- Rear connection panel of a television with no earth; 60,000 a year.
- Datum, in mm: x from the set's centre, z from the table, depth from the panel's inner face.
- Chassis tray: three bosses for 3 mm screws at x 0 and ±150, z 31.5.
- Aerial socket: 11 across, x -170, z 66.6.
- Phono block: 12 barrels, 8.3 across, four by three at 15 pitch, centre x -58, z 70.6; screw holes x -73 and -43, z 78.1.
- Rear cover: inner face 4.9 behind the datum, opening 360 x 68 centred at z 75; 4 mm screws at x ±190, z 53 and 100, through a 4.1 wall.
- Mains cord: its bought grip snaps into a 10 x 9 hole at x 150, z 90, and holds 80 N.
- A heat sink at about 100 °C stands 26 in front, x 141 to 191. The cord runs past it and must not touch.

People touch this panel and there is no earth, so it is an insulator: flame-retardant ABS, injection moulded. The plate is 398 x 89 mm and 2 mm thick.

A raised rim of 366 x 74 mm surrounds the cover's opening and ends 0.2 mm short of the cover, which closes the gap to fingers. Four 8.2 mm bosses reach the cover's inner face, so its screws pull on solid plastic. They give a 16 mm screw its full 12 mm of thread.

The phono holes are 9.2 mm, nearly half a millimetre clear of each barrel all round. The aerial hole is 11.6 mm and steadies its socket when a plug is pulled.

For the cord I mould a hook at x 190, open at the top and 13 mm deep inside. Its front wall ends 11 mm short of the heat sink. The hook's core passes through a window in the plate, which spares a slide, and the cover hides that window.

The model, in OpenSCAD:

```openscad
// Terminal panel. x and z are the brief's; y runs to the rear, and the panel's inner face lies at y = 482.

$fn = 96;
eps = 0.01;

DRAFT = 1;
PILOT = 0.82;
SKIN = 2;
PHONO_PITCH = 15;
BACK = 491;
COVER_WALL = 4.1; // the thinnest wall that fills from one sprue
TERMINAL_Y = 482;
TERMINAL_Z = 75;
REAR_SCREWS = [for (x = [-190, 190], z = [-22, 25]) [x, TERMINAL_Z + z]];
BOARD_T = 1.6;
BOARD_X = 104;
BOARD_Z = 37;
BASE_Z = 27;
PANEL_SCREWS = [for (x = [-150, 0, 150]) [x, 31.5]];
TUNER = [-66, 102];
REAR_JACKS = [46, 130];
JACK_ROWS_Z = 26;
CORD_GRIP = [150, 90];
CORD_HOOK = [190, 87];
CORD_HOOK_DEEP = 13;

AERIAL = [TUNER[0] - BOARD_X, BOARD_Z + BOARD_T + 28];
JACKS_AT = [REAR_JACKS[0] - BOARD_X, BOARD_Z + BOARD_T + JACK_ROWS_Z + 6];
JACK_SCREWS = [for (x = [-PHONO_PITCH, PHONO_PITCH]) JACKS_AT + [x, PHONO_PITCH / 2]];

face = TERMINAL_Y + SKIN;
inside = BACK - COVER_WALL;
rim_length = inside - face - 0.2;
boss_length = 9;

// The upright plane at y: sketches are in x and z, and extrude to the front.
module across(y) {
    translate([0, y, 0]) rotate([90, 0, 0]) children();
}

// The outline of a plate with rounded corners, centred on x = 0 and this z.
module slab(z, width, height, r) {
    translate([0, z])
        offset(r = r)
            square([width - 2 * r, height - 2 * r], center = true);
}

// A drafted block, width x height at the plane; its root runs on behind the plane by eps.
module block(width, height, length) {
    root = [width, height] + 2 * eps * tan(DRAFT) * [1, 1];
    tip = [width, height] - 2 * length * tan(DRAFT) * [1, 1];
    translate([0, 0, -eps])
        linear_extrude(length + eps, scale = [tip[0] / root[0], tip[1] / root[1]])
            square(root, center = true);
}

// A screw boss through the skin, 8.2 across at both of its faces and drafted to both ends.
module boss() {
    r = 8.2 / 2;
    rear = inside - face;
    rotate_extrude()
        polygon([
            [0, -SKIN - rear],
            [r - rear * tan(DRAFT), -SKIN - rear],
            [r, -SKIN],
            [r, 0],
            [r - boss_length * tan(DRAFT), boss_length],
            [0, boss_length]
        ]);
}

// A drafted core pin for a screw's pilot hole.
module pilot() {
    r = 4 * PILOT / 2;
    length = inside - TERMINAL_Y + boss_length;
    translate([0, 0, -eps])
        cylinder(h = length + 2 * eps, r1 = r, r2 = r - length * tan(0.5));
}

// The room in the cord's hook; its window in the panel lies under the cover.
module cord_room() {
    across(face)
        translate(CORD_HOOK)
            block(10, 14, SKIN + CORD_HOOK_DEEP);
}

// 10 x 9 for the strain relief bushing
module grip() {
    translate(CORD_GRIP)
        intersection() {
            circle(5);
            square([12, 9], center = true);
        }
}

module jacks() {
    translate(JACKS_AT)
        for (i = [-1.5 : 1.5], j = [-1 : 1])
            translate([i, j] * PHONO_PITCH) circle(4.6);
}

module screws() {
    for (p = concat(PANEL_SCREWS, JACK_SCREWS))
        translate(p) circle(1.7);
}

module panel() {
    across(face)
        linear_extrude(SKIN)
            difference() {
                slab((BASE_Z + 116) / 2, 398, 116 - BASE_Z, 4);
                grip();
                // steadies the tuner's aerial socket
                translate(AERIAL) circle(5.8);
                jacks();
                screws();
            }
}

// rim that meets the cover
module rim() {
    across(face + rim_length)
        linear_extrude(rim_length + eps)
            difference() {
                slab(TERMINAL_Z, 366, 74, 7);
                slab(TERMINAL_Z, 363, 71, 5.5);
            }
}

// hook that holds the cord off the supply's heat sink
module hook() {
    across(TERMINAL_Y)
        translate(CORD_HOOK - [0, 1.5])
            block(8, 15, CORD_HOOK_DEEP + SKIN);
}

difference() {
    union() {
        panel();
        rim();
        across(TERMINAL_Y)
            for (p = REAR_SCREWS) translate(p) boss();
        hook();
    }
    across(inside)
        for (p = REAR_SCREWS) translate(p) pilot();
    cord_room();
}
```
